A forklift's mast is held to the chassis bulkhead at two heights by the same part. It must come off for service.

Datum: the mast's middle and the lower of two rows of M16 threads in the bulkhead. The threads lie 408 mm to each side, in rows at 0 and 60 mm. Shims of about 2 mm go in between, to set the mast plumb. The mast ends in two upright steel cheeks, 20 mm thick, with inner faces 352 mm from the middle, reaching from 22 mm below datum to 82 mm above.

At the lower position it also carries a hose tee on one M10 screw, in the middle and 70 mm up, and an M12 x 1 proximity switch 60 mm to one side and 30 mm up.

The upper one is pulled off the bulkhead with 20 kN; together they carry 20 kN downward. Wheel arms lie 40 mm below datum, side walls 497 mm out. 400 a year.

Eight bolts hold the mast, four through each mount, and one plain plate serves both heights. It is S355, 20 mm thick, 876 mm wide and 120 mm high, laser cut and welded across the ends of the cheeks.

The bolts sit outside the cheeks, where a wrench reaches them, so the plate bends between cheek and bolt. Half of 20 kN over the 36 mm from the cheek's outer face is 360 N m; a 120 x 20 mm section has 8,000 mm³, which makes 45 MPa.

The 17.5 mm holes leave room to shift the mast over its shims. The lower edge lies 30 mm below the first bolt row, clear of the wheel arms.

The tee's M10 thread and the switch's M12 x 1 thread are in every plate, so there is one part to stock. The switch thread is repeated on the other side of the middle, so either face can go outward.

The model, in CadQuery:

```python
"""Mast mount.

x runs across from the mast's middle, y up from the plate's lower edge, which lies 30 mm below the datum, and z through the thickness.
"""

import cadquery as cq

MOUNT_H = 120
MOUNT_T = 20
MOUNT_X = 408
TEE_H = 100
LIMIT_AT = (60, MOUNT_H / 2)
SIDES = (1, -1)

# a hole at a screw's nominal size is tapped
result = (
    cq.Workplane("XY")
    .box(2 * (MOUNT_X + 30), MOUNT_H, MOUNT_T, centered=(True, False, False))
    .edges("|Z")
    .fillet(10)
    .faces(">Z")
    .workplane(origin=(0, 0, 0))
    .pushPoints([(x, y) for x in (-MOUNT_X, MOUNT_X) for y in (30, 90)])
    .hole(17.5)
    .pushPoints([(0, TEE_H)])
    .hole(10)
    .pushPoints([(s * LIMIT_AT[0], LIMIT_AT[1]) for s in SIDES])
    .hole(12)
)
```
